Each rail of a leg exerciser has a 19 mm steel tube, wall 1.2 mm, in which a 16 mm tube slides. The 19 mm tube's bore is too loose to guide it. We need an end piece for the larger tube that guides the smaller one and lets a fitter lock it at any length with an M5 screw, from one side.

Taking the end of the 19 mm tube as datum, the piece may reach up to 24 mm beyond it: there the collar on the 16 mm tube meets it when the rail is pushed right in. The rail bends with up to 53 N m here, when the drive runs the knee into its stop. On the thigh rails padded cloth is wrapped round the piece, and hands touch it. It is wiped with disinfectant. There are four in a machine, so 1,200 a year.

It is a turned ring of S235, which welds well to the tube, 26 mm across and 34 long. The first 10 mm are bored 19.1 mm and take the tube's end. A 1.5 mm chamfer at that mouth holds the weld bead, which can then be dressed flush.

The other 24 mm are bored 16.2 mm and guide the sliding tube with 0.2 mm of play. Over that length, 53 N m become a pair of forces of about 2,200 N, spread over solid steel instead of a 1.2 mm wall.

The outside diameter follows from the screw: it leaves a wall of 4.9 mm, about six turns of M5. The thread sits 19 mm from the welded end, well inside the guiding bore.

The free end has 0.5 mm chamfers so that it does not cut the cloth. The outer rim of the welded end has one of 0.5 mm too: left square, it would be a sharp edge, 3.5 mm proud of the tube, under the thigh's cloth and within reach of hands. The ring is chromed together with its tube.

The model, in CadQuery:

```python
"""Wide collar. Its welded end is z = 0; the 19 mm tube ends inside it at z = 10, and the free end points to +z."""

import cadquery as cq

EDGE = 0.5  # lead-in of bores and ends

MIDDLE_D = 16
OUTER_D = 19
COLLAR_L = 34
COLLAR_SEAT = 10
WIDE_COLLAR_D = 26
SLIDE_PLAY = 0.2
SEAT_PLAY = 0.1
COLLAR_SCREW = 19  # from the collar's welded end
WELD_CHAMFER = 1.5  # takes the bead, which is dressed flush
d = WIDE_COLLAR_D
tube = OUTER_D
slider = MIDDLE_D
thread = 5
length = COLLAR_L

seat = cq.Workplane("XY").circle((tube + SEAT_PLAY) / 2).extrude(COLLAR_SEAT)
screw = cq.Workplane("YZ", origin=(0, 0, COLLAR_SCREW)).circle(thread / 2).extrude(d)

body = (
    cq.Workplane("XY")
    .circle(d / 2)
    .circle((slider + SLIDE_PLAY) / 2)
    .extrude(length)
    .faces(">Z")
    .edges()
    .chamfer(EDGE)
    .cut(seat)
    .faces("<Z")
    .edges(cq.selectors.RadiusNthSelector(0))
    .chamfer(WELD_CHAMFER)
    .faces("<Z")
    .edges(cq.selectors.RadiusNthSelector(-1))
    .chamfer(EDGE)  # the outer rim, under cloth and hands
    .cut(screw)
)

result = body
```
